Between a small motor and a floor robot's side brush sits a double gear on a fixed 2 mm pin. Heights count from the gearbox floor; the lid is at 9.4 mm and has a flat land 4.4 mm across round the pin, with a groove 0.5 mm deep outside it to 8.8 mm. The motor's pinion has 10 teeth of module 0.5, shifted +0.3, at 18.5 mm from the pin and 3.6 to 8.1 mm high. The brush gear has 48 teeth of module 0.5, shifted −0.3, at 14.5 mm and 0.4 to 3.8 mm high. Overall reduction should be about 31:1. The brush runs at 150 rpm and takes up to 0.2 N m when it catches. Greased, indoors; two per robot, 100,000 a year.

The centres fix the teeth: 64 against the motor's 10 and 10 against the brush's 48, which makes 6.4 × 4.8 = 30.7:1. The small gear is shifted +0.3, which thickens its root and lessens the undercut at ten teeth; the large one is shifted −0.3.

0.2 N m at the brush gear's 12 mm radius is 16.7 N on one small tooth. Over 3.4 mm of contact, with a form factor of 0.3, that gives 33 MPa. Acetal bears that at peaks and runs quietly against the pinion.

The large gear is 3 mm wide and starts at 4.4 mm, 0.6 mm above the brush gear it overlaps. Its face is cored 1.4 mm deep to keep it flat. A 7.8 mm hub reaches toward the lid, and the part has 0.15 mm of end play each way. The gate sits on that hub at 3.2 mm radius, so its stub runs free in the lid's groove.

The model, in CadQuery:

```python
"""Step gear. Heights count from the ground under the robot; the gearbox floor, SIDE_FLOOR, is at 24.1."""

import math
import cadquery as cq

RUNNING = 0.15  # play of a moulded bore on its pin
BACKLASH = 0.06  # off each tooth
PIN_D = 2
SIDE_STAGES = [(0.5, 10, 64, 0.3), (0.5, 10, 48, 0.3)]
SIDE_Z = 22.5
SIDE_LID_Z = 33.5


def polar(r, angle):
    return r * math.cos(math.radians(angle)), r * math.sin(math.radians(angle))


def level(z):
    return cq.Workplane("XY", origin=(0, 0, z))


def teeth(plane, module, count, shift=0):
    """Involute teeth of 20 degrees, the first on +x."""
    pitch, alpha = module * count / 2, math.radians(20)
    base, root, tip = pitch * math.cos(alpha), pitch + module * (shift - 1.25), pitch + module * (shift + 1)

    def involute(r):
        a = math.acos(min(base / r, 1))
        return math.tan(a) - a

    def half(r):
        thickness = module * (math.pi / 2 + 2 * shift * math.tan(alpha)) - BACKLASH
        return math.degrees(thickness / (2 * pitch) + involute(pitch) - involute(r))

    foot = max(base, root)
    flank = [foot, (2 * foot + tip) / 3, tip]
    step = 360 / count
    profile = plane.moveTo(*polar(foot, -half(foot)))
    for k in range(count):
        middle = 360 * k / count
        up = [polar(r, middle - half(r)) for r in flank]
        down = [polar(r, middle + half(r)) for r in flank[::-1]]
        gap = [
            polar(foot, middle + half(foot)),
            polar(root, middle + half(root)),
            polar(root, middle + step - half(root)),
            polar(foot, middle + step - half(foot)),
        ]
        profile = profile.threePointArc(up[1], up[2]).lineTo(*down[0]).threePointArc(down[1], down[2])
        for a, b in zip(gap, gap[1:]):
            if math.dist(a, b) > 1e-6:
                profile = profile.lineTo(*b)
    return profile.close()


def pinion_teeth(plane, stage):
    return teeth(plane, stage[0], stage[1], stage[3])


def wheel_teeth(plane, stage):
    return teeth(plane, stage[0], stage[2], -stage[3])


GATE_HUB = 7.8


def dish(stage, hub_d, start, end):
    """The core of a gear's face between its hub and its rim."""
    return level(start).circle(stage[0] * (stage[2] - 9) / 2).circle(hub_d / 2).extrude(end - start)


SIDE_FLOOR = SIDE_Z + 1.6

pinion = pinion_teeth(level(SIDE_FLOOR + 0.15), SIDE_STAGES[1]).extrude(28.5 - (SIDE_FLOOR + 0.15))
wheel = wheel_teeth(level(28.5), SIDE_STAGES[0]).extrude(31.5 - 28.5)
hub = level(31.5).circle(GATE_HUB / 2).extrude(SIDE_LID_Z - 0.15 - 31.5)
bore = level(SIDE_FLOOR).circle((PIN_D + RUNNING) / 2).extrude(SIDE_LID_Z - SIDE_FLOOR)

result = (
    pinion.union(wheel)
    .cut(dish(SIDE_STAGES[0], GATE_HUB, 31.5, 30.1))
    .union(hub)
    .cut(bore)
)
```
